- Shows an inductive sensor that a steered wheel stands straight. It turns with the traction motor, ±90° at 90°/s.
- The sensor must switch only within 10° of straight ahead.
- Datum: steering axis and top of the fixed deck.
- Motor: flat pad at x = 84 mm, 48 mm wide, from z = 40 to 76; two M6 threads, 12 mm deep, at y = ±14, z = 58.
- Sensor: 12 mm in diameter, pointing up, at x = 172, its face at z = 14. It senses metal about 2 mm away.
- Screw heads under the path reach z = 12.
- A fixed weight begins 188 mm from the axis, and a fixed wall stands at y = 187 mm.
- No load but its own weight; oil mist and dust possible.
- Quantity: 120 a year.

An inductive sensor wants steel, so this is an angle bent from 4 mm S235, laser-cut and zinc plated. One bend joins the upright pad to the level tongue that the sensor sees.

The tongue's underside lies at z = 16: 2 mm over the sensor and 4 mm over the highest screw heads. It ends at x = 180, which covers the sensor's 12 mm face with 2 mm to spare. Its outer corners swing at √(180² + 24²) = 182 mm, 6 mm inside the fixed weight and 5 mm short of the wall.

The width sets the switching angle. At 48 mm the tongue's edges pass the sensor's middle at asin(24 / 172) = 8° to each side, inside the 10° allowed. The same width matches the pad, so the blank is a plain strip.

Two 6.6 mm holes take the M6 screws. Two rather than one keep the flag from twisting out of line.

The model, in build123d:

```python
"""Home flag. Screwed to the traction motor; it lies over the home sensor when the wheel is straight.

The origin lies in the plane of the motor's pad and 24 below it, at x = 84 and z = 16 from the steering axis and the deck's top.
"""

from build123d import *

PANEL_T = 4
MOTOR_D = 160
HOME_R = 172
X = Vector(1, 0, 0)
Z = Vector(0, 0, 1)
CLEAR = {3: 3.4, 4: 4.5, 5: 5.5, 6: 6.6, 8: 9, 10: 11, 12: 13.5, 16: 17.5}
ON_BASE = (Align.CENTER, Align.CENTER, Align.MIN)
CUT = Mode.SUBTRACT


def facing(at, way):
    return Plane(at, z_dir=way).location


def pegs(d, length, spots, way=Z, mode=Mode.ADD):
    with Locations(*[facing(p, way) for p in spots]):
        Cylinder(d / 2, length, align=ON_BASE, mode=mode)


def holes(d, depth, spots, way=-Z):
    pegs(d, depth, spots, way, CUT)


def parallel(points, by):
    """An open line of straights, moved to its right."""
    ways = [(Vector(b) - Vector(a)).normalized() for a, b in zip(points, points[1:])]
    rights = [Vector(w.Y, -w.X) for w in ways]
    moves = [(a + b) / (1 + a.dot(b)) for a, b in zip([rights[0], *rights], [*rights, rights[-1]])]
    return [(p[0] + by * m.X, p[1] + by * m.Y) for p, m in zip(points, moves)]


def folded(inside, t, radius):
    """The section of a bent sheet: its inner line runs anticlockwise, and the metal lies outside it."""
    outside = parallel(inside, t)
    with BuildSketch() as section:
        with BuildLine():
            FilletPolyline(*inside, radius=radius)
            FilletPolyline(*outside, radius=radius + t)
            Line(inside[0], outside[0])
            Line(inside[-1], outside[-1])
        make_face()
    return section.sketch


FLAG_SCREWS = (-14, 14)

with BuildPart() as flag:
    extrude(Plane.XZ * folded([(PANEL_T, 60), (PANEL_T, PANEL_T), (HOME_R + 8 - MOTOR_D / 2 - 4, PANEL_T)], PANEL_T, PANEL_T), 24, both=True)
    holes(CLEAR[6], PANEL_T, [(PANEL_T, v, 42) for v in FLAG_SCREWS], -X)

result = flag.part
```
